Two circuit boards of a driverless sweeper, each 132 × 100 × 1.6 mm, need a common carrier that keeps dust off them and lets warmth out. From the carrier's centre, the boards' middles lie 70 mm to the left and right, and each has four M3 screws at ±61 and ±45 from its own middle. It stands on four rubber mounts with M4 threads, at ±115 across and ±58 along. Plugs and cables leave at the front and rear edges through foam walls 6 mm thick, and a cover with M4 screws at ±153 across, 54 behind and 4 ahead of the centre closes it 42 mm above the mounts; its front and rear skirts, 144 mm apart, hang 16 mm down outside the carrier's ends. Frame parts leave 326 mm across. Production is 300 a year.

A channel open at both ends suits boards whose cables leave front and rear, since the foam can close the ends round any cable. It is folded from 1.5 mm aluminium, which spreads the boards' heat and weighs about 220 g; steel would be nearly three times that.

The floor is 286 mm wide over the side walls, which leaves 5.5 mm beside each board. The flanges turn outward at the top to 320 mm, within the 326 available, and carry four clinch nuts for the cover.

It is 140 mm long. That puts the mounts' screws beyond the boards' edges and just inside the foam, so the tray can be unscrewed with its boards in place. Eight 4.2 mm holes take pressed-in posts. With the boards 8 mm up, 32 mm remain above them for plugs and cables.

CAD program (OpenSCAD, mm):

```openscad
// Tray.

$fn = 96;

SIDES = [-1, 1];  // left, right
WALL = 3;  // only sets the drills' length
CLEAR_4 = 4.5;  // clearance hole
NUT_HOLE_4 = 5.4;
TRAY_T = 1.5;
TRAY_HALF = 143;
TRAY_EDGE = 160;
TRAY_L = 140;
TRAY_H = 42;
TRAY_FEET = [for (s = SIDES, t = SIDES) [s * 115, t * 58]];
TRAY_SCREWS = [for (s = SIDES, v = [-54, 4]) [s * 153, v]];
BOARD_X = 70;
BOARD_HOLES = [for (s = SIDES, t = SIDES) [s * 61, t * 45]];
BOARD_POSTS = [for (s = SIDES, p = BOARD_HOLES) [s * BOARD_X + p[0], p[1]]];
CLINCH_D = 4.2;

// Drills through a wall at spots of a plane.
module on_holes(spots, d, deep = 4 * WALL) {
    for (spot = spots)
        translate(spot) cylinder(d = d, h = deep, center = true);
}

// Space above the sheet, with inner radii of one thickness and outer radii of two.
module hollow() {
    inside = TRAY_HALF - TRAY_T;
    over = TRAY_EDGE + 20;
    offset(r = -2 * TRAY_T) offset(delta = 2 * TRAY_T)
        offset(r = TRAY_T) offset(delta = -TRAY_T)
            union() {
                translate([-inside, TRAY_T]) square([2 * inside, TRAY_H]);
                translate([-over, TRAY_H]) square([2 * over, 20]);
            }
}

// Section of the folded sheet.
module folded() {
    intersection() {
        difference() {
            offset(r = TRAY_T) hollow();
            hollow();
        }
        translate([-TRAY_EDGE, -1]) square([2 * TRAY_EDGE, TRAY_H + 2]);
    }
}

module tray() {
    difference() {
        rotate([90, 0, 0])
            linear_extrude(height = TRAY_L, center = true) folded();
        on_holes(TRAY_FEET, CLEAR_4);
        on_holes(BOARD_POSTS, CLINCH_D);
        translate([0, 0, TRAY_H]) on_holes(TRAY_SCREWS, NUT_HOLE_4);
    }
}

tray();
```
